Needed: a removable pivot pin for the rod that steadies our robot's lift. 2,000 a year.

Measured outward from the frame's outer face along the pin's axis:
- the frame, a 20 mm plate with a 20 mm H7 bore, from −20 to 0;
- the rod's eye, from 2 to 17, on a dry lined bush of 20 mm bore;
- a cheek with the same 20 mm bore, from 17.5 to 30. Its outer face has an M4 thread 14 mm from the axis.

The pin goes in by hand from the cheek's side, and also lines the cheek up with the frame. The rod loads it sideways with up to 10 kN and swings by about 10° at each stroke. The pin must neither turn nor creep out, and nothing may stand proud of the frame's inner face.

The bush runs dry on this pin, so its surface has to be hard and smooth: 42CrMo4, turned, hardened and ground. At 10 kN the bush sees 10,000 / (20 × 15) = 33 MPa.

A ground diameter of 19.97 mm slides into both bores by hand, yet still lines them up. The shank is 49 mm long, with a 1 mm chamfer to find the second bore. At 50 mm it would end level with the frame's inner face, and with ±0.3 mm on the shank and ±0.2 mm each on the frame and the cheek, it could stand 0.7 mm proud. At 49 mm it stays at least 0.3 mm inside.

Treated as a beam over the 33.75 mm between the middles of the frame and the cheek, a little more than its true span, the pin carries at most 10 kN × 33.75 / 4 = 84 N·m. That is 108 MPa, which is low for this steel.

A flange of 35 × 3 mm stops it at the cheek. In a plain corner under it, grinding would leave a radius, which would hold the flange off the cheek. So the shank has a relief groove against the flange, 2 mm wide and 0.3 mm deep. The groove's own corner, turned to a radius of 0.2 mm, stays clear of the cheek. One 4.5 mm hole in the flange, 14 mm off the axis, takes an M4 screw that keeps the pin from both turning and sliding.

The part in FreeCAD (millimetres):

```python
"""Pivot pin of the rod. Z points outward along the pin's axis, and Z = 0 is the flange's underside:
it lies on the cheek's outer face, 30 mm out from the frame's outer face."""

import FreeCAD as App
import Part
from FreeCAD import Vector

PIN_D = 20
POST_CHEEK = (61, 40, 30)
PIN_FLANGE = (35, 3)
KEEPER_R = 14
SLIP = 0.03
PLATE_20 = 20
END_GAP = 1  # the shank ends so far inside the frame's inner face
RELIEF = (2, 0.3)  # groove for the grinding wheel: wide, deep; its corner is turned to a radius of 0.2


def turned(profile):
    """A solid of revolution about Z from (radius, z) corners."""
    points = [Vector(x, 0, z) for x, z in profile]
    face = Part.Face(Part.makePolygon(points + points[:1]))
    return face.revolve(Vector(0, 0, 0), Vector(0, 0, 1), 360)


length = POST_CHEEK[2] + PLATE_20 - END_GAP

r, (flange, thick), (wide, deep) = (PIN_D - SLIP) / 2, PIN_FLANGE, RELIEF
pin = turned([(0, -length), (r - 1, -length), (r, 1 - length), (r, -wide), (r - deep, -wide), (r - deep, 0), (flange / 2, 0), (flange / 2, thick), (0, thick)])
pin = pin.cut(Part.makeCylinder(2.25, thick + 2, Vector(KEEPER_R, 0, -1)))

result = pin
Part.show(result)
```
